Inside the torso of a clap-started toy robot, a cross wall stands in front of the gearmotor and carries the chest; 10,000 a year, indoor use. Its middle plane is y = 13.25; x and z run from the crank axis. The side plates' inner faces are at x = ±16.75, with slots 18.3 mm high at z = 22.5. Floor and roof meet it at z = -12.5 and 56.5, with slots 4.3 mm wide at x = ±7. All these plates are 2.5 mm thick. The motor's cradle, 2.5 mm thick at x = -10.65, brings 6 mm tabs at z = 2 and 13. A neck spine, 2.5 mm thick at x = 0, is halved over the top edge down to z = 52.75 and presses down with up to 41 N. A 1.2 mm circuit board on the right side plate brings a 12 mm tab at z = 41, and its microphone listens forward at x = 12.55, z = 29. Four 2.2 mm tapping screws hold the chest, at x = ±13.5, z = -8 and 52.5.

This wall ties eight neighbours together, so its fits matter more than its strength. It is 2.5 mm plywood, laser cut and left bare because the chest hides it.

Its own tabs are 0.2 mm longer than the slots they enter: 18.5 mm at the sides, 4.5 mm at floor and roof. The cradle's slots are 5.8 mm long for the same grip, and 2.65 mm wide for thick ply. The spine's notch is 2.3 mm wide, so it pinches the spine's faces, and its mouth is rounded to 0.6 mm so that the spine starts easily. Its floor takes 41 N on 2.3 x 2.5 mm, about 7 MPa.

The board only needs locating, so its notch is 12.25 mm high and leaves 0.25 mm of play. A 4 mm hole lets the sound through, and four 1.76 mm pilots take the chest screws' threads.

The part in build123d (millimetres):

```python
"""Motor plate, drawn flat: x is the torso's x and y its z; z = 0 is the front face, at the torso's y = 14.5, and z points to the rear."""

from build123d import *

T = 2.5  # laser ply
GRIP = 0.2  # a pressed tab is so much longer than its slot, twice the laser's scatter
SLOT = T + 0.15  # a slot's width across the ply, whose thickness varies by 6 %
TAB_R = 0.6  # lead-in on the corners of tabs and the mouths of notches
PLAY = 0.25  # of the board's tab in its notch
PILOT = 1.76  # for a 2.2 tapping screw
BAY = 33.5  # between the side plates
SIDE_X = BAY / 2 + T
FLOOR_Z, ROOF_Z = -12.5, 56.5
END_TAB_X, END_TAB = 7, 4.5  # place and width of the tabs in floor and roof
MOTOR_TAB_Z, MOTOR_TAB = 22.5, 18.5
CRADLE_TABS, CRADLE_TAB = (2, 13), 6
CHEST_SCREW_X, CHEST_SCREW_Z = 13.5, (-8, 52.5)
CHEST_SCREWS = [(s * CHEST_SCREW_X, z) for s in (-1, 1) for z in CHEST_SCREW_Z]
SPINE_LAP = 52.75  # where the neck spine's notch meets this wall's
BOARD_Z = 30
BOARD_T = 1.2
FRONT_BOARD_TAB = (11, 12)
MIC_Y = -1
MIC_D = 6
MIC_PORT = 4
BOX_T = 18.8
CRADLE_X = -(BOX_T + T) / 2
MIC_WAY = (BAY / 2 - BOARD_T - MIC_D / 2, BOARD_Z + MIC_Y)  # the microphone's axis, in the torso


def span(x0, x1, y0, y1):
    """The corners of a rectangle, counter-clockwise."""
    (x0, x1), (y0, y1) = sorted((x0, x1)), sorted((y0, y1))
    return [(x0, y0), (x1, y0), (x1, y1), (x0, y1)]


def near(sketch, *points):
    """The sketch's corners nearest to the points."""
    return [sketch.vertices().sort_by_distance((*p, 0))[0] for p in points]


def cross_wall(side_tabs, side_tab, board_tab):
    """The wall's outline with tabs for sides, floor and roof, slots for the cradle, and notches for neck spine and board."""
    middle, width = BOARD_Z + board_tab[0], board_tab[1] + PLAY
    with BuildSketch() as wall:
        Polygon(span(-BAY / 2, BAY / 2, FLOOR_Z, ROOF_Z), align=None)
        with Locations(*[(0, z) for z in side_tabs]):
            RectangleRounded(2 * SIDE_X, side_tab, TAB_R)
        with Locations(*[(s * END_TAB_X, z) for s in (-1, 1) for z in (FLOOR_Z, ROOF_Z)]):
            RectangleRounded(END_TAB, 2 * T, TAB_R)
        with Locations(*[(CRADLE_X, z) for z in CRADLE_TABS]):
            Rectangle(SLOT, CRADLE_TAB - GRIP, mode=Mode.SUBTRACT)
        with Locations((0, ROOF_Z)):
            Rectangle(T - GRIP, 2 * (ROOF_Z - SPINE_LAP), mode=Mode.SUBTRACT)
        with Locations((BAY / 2, middle)):
            Rectangle(2 * BOARD_T + PLAY, width, mode=Mode.SUBTRACT)
        fillet(near(wall, *[p for s in (-1, 1) for p in ((s * T / 2, ROOF_Z), (BAY / 2, middle + s * width / 2))]), TAB_R)
    return wall.sketch


with BuildPart() as plate:
    with BuildSketch():
        add(cross_wall([MOTOR_TAB_Z], MOTOR_TAB, FRONT_BOARD_TAB))
        with Locations(*CHEST_SCREWS):
            Circle(PILOT / 2, mode=Mode.SUBTRACT)
        with Locations(MIC_WAY):
            Circle(MIC_PORT / 2, mode=Mode.SUBTRACT)
    extrude(amount=T)

result = plate.part
```
